Design the lower chord of a container carrier's girder, 120 a year. The girder is deep in the middle and rises at both ends to clear the axles.

Measured from midspan and from the ground:

- The web is 12 thick. Its lower edge lies at 760 out to 2,500 from midspan, climbs to 1,110 at 2,950, and stays there to 7,350. It will be cut to whatever bends you choose.
- Static bending is 244 kNm at midspan, where the web is 860 deep, and 130 kNm where the slope meets the shallow part, where it is 510 deep. The chord is in tension at both. The upper chord is 200 x 20.
- Equipment trays hang below on M12 bolts, 50 outboard of the web's middle: one at 400 and 1,200 each side of midspan, and one at each end at 6,420 and 6,980.
- Rain and salt spray from the wheels.

The chord matches the upper one at 200 x 20 in S355, which gives 50 MPa at midspan. It is laser-cut and bent as one piece, so no butt weld sits in the tension chord.

The four bends aren't alike. At the lower pair, tension presses the chord against the web, so a tight inside radius of 80 will do. At the upper pair, tension pulls it off the web. The force there is about 130 / 0.53 = 245 kN. Round a radius of 80 it would pull on the seam with some 2,700 N per millimetre; round 1,200 it pulls with about 200. So the upper bends are rolled in a long sweep.

Eight M12 threads for the trays go straight into the 20 mm plate. They are drilled and tapped through templates after the frame is welded, when the distortion is over.

The part in CadQuery (millimetres):

```python
"""Bottom flange. x runs from midspan, z from the ground, and y outboard from the vehicle's middle line: the web's middle lies at y = 430."""

import math
import cadquery as cq

GIRDER_Y = 430
FLANGE_W = 200
FLANGE_T = 20
SPINE_Y = GIRDER_Y + FLANGE_W / 2
WEB_HIGH = 1110
WEB_LOW = 760
BELLY_X, BELLY_R, KNEE_R = (2500, 2950), 80, 1200  # where the girder rises to clear the axles; its flange is rolled into the shallow part in a long sweep
FRAME_END = 7350
TRAY_Y, PUMP_TRAY_X, AIR_TRAY_X = 480, (6420, 6980), (400, 1200)

# Each bend's two faces share one centre
SLOPE = math.atan2(WEB_HIGH - WEB_LOW, BELLY_X[1] - BELLY_X[0])
KNEE = (-BELLY_X[1] - (KNEE_R + FLANGE_T) * math.tan(SLOPE / 2), WEB_HIGH - KNEE_R - FLANGE_T)
BELLY = (-BELLY_X[0] + BELLY_R * math.tan(SLOPE / 2), WEB_LOW + BELLY_R)
UP, DOWN = math.pi / 2, 3 * math.pi / 2


def on_bend(centre, r, angle):
    return (centre[0] + r * math.cos(angle), centre[1] + r * math.sin(angle))


# The half at negative x, with its tray holes
half = (
    cq.Workplane("XZ", origin=(0, SPINE_Y, 0))
    .moveTo(-FRAME_END, WEB_HIGH)
    .lineTo(*on_bend(KNEE, KNEE_R + FLANGE_T, UP))
    .threePointArc(on_bend(KNEE, KNEE_R + FLANGE_T, UP - SLOPE / 2), on_bend(KNEE, KNEE_R + FLANGE_T, UP - SLOPE))
    .lineTo(*on_bend(BELLY, BELLY_R, DOWN - SLOPE))
    .threePointArc(on_bend(BELLY, BELLY_R, DOWN - SLOPE / 2), on_bend(BELLY, BELLY_R, DOWN))
    .lineTo(0, WEB_LOW)
    .lineTo(0, WEB_LOW - FLANGE_T)
    .lineTo(*on_bend(BELLY, BELLY_R + FLANGE_T, DOWN))
    .threePointArc(on_bend(BELLY, BELLY_R + FLANGE_T, DOWN - SLOPE / 2), on_bend(BELLY, BELLY_R + FLANGE_T, DOWN - SLOPE))
    .lineTo(*on_bend(KNEE, KNEE_R, UP - SLOPE))
    .threePointArc(on_bend(KNEE, KNEE_R, UP - SLOPE / 2), on_bend(KNEE, KNEE_R, UP))
    .lineTo(-FRAME_END, WEB_HIGH - FLANGE_T)
    .close()
    .extrude(FLANGE_W)
)
holes = (
    cq.Workplane("XY")
    .pushPoints([(-x, TRAY_Y) for x in (*PUMP_TRAY_X, *AIR_TRAY_X)])
    .circle(12 / 2)
    .extrude(WEB_HIGH + FLANGE_T)
)

result = half.cut(holes).mirror("YZ", union=True)
```
